In a 3D printer's extruder this rotating part takes the motor's torque and pushes the filament. Heights count from the motor's mounting face. A steel pinion with 17 teeth of module 0.5 turns on the motor's axis, its teeth between 2.5 and 12 mm; this part's axis is parallel, 17 mm away. Two ball bearings, 5 × 16 × 5 mm, carry it, at 2.3 to 7.3 mm and 27.8 to 32.8 mm. The 1.75 mm filament crosses at 20 mm, its centreline 5.35 mm from this axis, and a roller presses it on with 55 N. The housing leaves a diameter of 28 mm free from 7.1 to 12 mm, and 10.4 mm from there to the front bearing. The motor gives up to 0.36 N m. Some filaments are abrasive. 30,000 a year.

At 17 mm centre distance and module 0.5, the wheel has 2 × 17 / 0.5 − 17 = 51 teeth, a ratio of 3 to 1. The tooth force is 0.36 / 0.00425 = 85 N. On teeth 3.9 mm wide that bends the roots with 85 / (3.9 × 0.5 × 0.41) ≈ 106 MPa. Plastic teeth would not last at that stress; steel C45 bears it easily.

Wheel and shaft are one piece, so no joint between them can slip. The shaft is turned from bar, then the teeth are hobbed. The barrel is 9 mm thick, which puts its surface at the edge of the filament. It is knurled where the filament passes, and hardened there against abrasive filament. Smooth steel, at a friction of about 0.3, would push with only 55 × 0.3 ≈ 17 N before it slips. The knurl is straight and runs from 17 to 23 mm, 9 mm over its tips, with 35 grooves 0.35 mm deep and about 0.8 mm apart.

The 5 mm journals end at 7 mm shoulders, which touch only the bearings' inner rings. The barrel tapers down to the front shoulder.

The part in CadQuery (millimetres):

```python
"""Drive gear."""

import math
import cadquery as cq

SHAFT_D = 5
MODULE = 0.5
WHEEL_TEETH = 51
BACKLASH = 0.04
REAR_BEARING_Z = 2.3
FRONT_BEARING_Z = 27.8
BEARING_WIDE = 5
WHEEL_Z = (7.7, 11.6)
BARREL_D = 9
KNURL_Z = (17, 23)
KNURL_TEETH = 35
KNURL_DEEP = 0.35


def polar(radius, angle):
    return radius * math.cos(math.radians(angle)), radius * math.sin(math.radians(angle))


def turned(profile):
    """A profile of (radius, z), revolved about z."""
    return cq.Workplane("XZ").polyline(profile).close().revolve(360, (0, 0, 0), (0, 1, 0))


def gear_outline(teeth, z):
    """Involute teeth of 20 degrees, the first one on +x."""
    pitch = MODULE * teeth / 2
    base, tip, root = pitch * math.cos(math.radians(20)), pitch + MODULE, pitch - 1.25 * MODULE
    involute = lambda r: math.tan(a := math.acos(min(base / r, 1))) - a
    half = lambda r: math.degrees((math.pi * MODULE / 2 - BACKLASH) / (2 * pitch) + involute(pitch) - involute(r))
    start = max(base, root + 0.05)
    middle = (start + tip) / 2
    gear = cq.Workplane("XY", origin=(0, 0, z)).moveTo(*polar(start, -half(start)))
    for k in range(teeth):
        a, b = 360 * k / teeth, 360 * (k + 1) / teeth
        gear = (
            gear.threePointArc(polar(middle, a - half(middle)), polar(tip, a - half(tip)))
            .lineTo(*polar(tip, a + half(tip)))
            .threePointArc(polar(middle, a + half(middle)), polar(start, a + half(start)))
            .lineTo(*polar(root, a + half(start)))
            .lineTo(*polar(root, b - half(start)))
        )
        if k < teeth - 1:
            gear = gear.lineTo(*polar(start, b - half(start)))
    return gear.close()


def drive_gear_profile():
    """Journals for two 625 bearings, shoulders for their inner rings, and the barrel that feeds the filament."""
    journal, shoulder, barrel, c = SHAFT_D / 2, 3.5, BARREL_D / 2, 0.3
    rear, front = REAR_BEARING_Z + BEARING_WIDE, FRONT_BEARING_Z + BEARING_WIDE
    return [(0, REAR_BEARING_Z), (journal - c, REAR_BEARING_Z), (journal, REAR_BEARING_Z + c), (journal, rear), (shoulder, rear), (shoulder, WHEEL_Z[0]),
            (barrel, WHEEL_Z[0]), (barrel, FRONT_BEARING_Z - 1.5), (shoulder, FRONT_BEARING_Z - 0.5), (shoulder, FRONT_BEARING_Z), (journal, FRONT_BEARING_Z),
            (journal, front - c), (journal - c, front), (0, front)]


gear = turned(drive_gear_profile())
gear = gear.union(gear_outline(WHEEL_TEETH, WHEEL_Z[0]).extrude(WHEEL_Z[1] - WHEEL_Z[0]))

# grooves of 90 degrees; the knurl's tips keep the barrel's diameter
groove = (
    cq.Workplane("XY")
    .polyline([(-KNURL_DEEP, 0), (0.02, -KNURL_DEEP - 0.02), (0.02, KNURL_DEEP + 0.02)])
    .close()
    .extrude(KNURL_Z[1] - KNURL_Z[0])
    .val()
)
grooves = (
    cq.Workplane("XY", origin=(0, 0, KNURL_Z[0]))
    .polarArray(BARREL_D / 2, 0, 360, KNURL_TEETH)
    .eachpoint(lambda loc: groove.moved(loc), useLocalCoordinates=True)
)

result = gear.cut(grooves)
```
